- Forty of these form the fixed teeth of a robot reducer, 200,000 a year.
- Each lies in a half-round groove, 6.006 mm in diameter, and turns there while lobed discs roll past it.
- The grooves' centres are on a 132 mm circle. Flat rings at both ends stand 20 mm apart and keep the pin in.
- The discs press it into the groove with about 420 N at rated torque if half the pins share the load, and with five times that in an emergency.
- Grooves and discs vary by a few thousandths of a millimetre from unit to unit. The set of pins has to make up for it, because every 0.002 mm of pin diameter changes the joint's play by 0.28 arc minutes.
- Grease lubrication, -10 to 60 °C.

At 200,000 a year the pin should start as wire. It is cropped, squared in a die, hardened through and ground centreless, which suits a plain cylinder without shoulders. Bearing steel 100Cr6 stands the line contact with the discs.

The diameter is 6 mm, 0.006 mm less than the groove, so the pin can turn. After grinding, the pins are sorted in steps of 0.002 mm from 5.988 to 6.006 mm. The fitter picks one grade for a whole unit, and so corrects its play without regrinding a groove or a disc.

A length of 19.8 mm leaves 0.2 mm between the end rings. Chamfers of 0.3 mm at both ends help the pin into its groove.

The model, in build123d:

```python
"""Ring pin."""

from build123d import *

BREAK = 0.3  # chamfer of small edges
PIN_D = 6
STAGE_W = 20
PIN_L = STAGE_W - 0.2
ON_BASE = (Align.CENTER, Align.CENTER, Align.MIN)

with BuildPart() as pin:
    Cylinder(PIN_D / 2, PIN_L, align=ON_BASE)
    chamfer(pin.edges().filter_by(GeomType.CIRCLE), BREAK)

result = pin.part
```
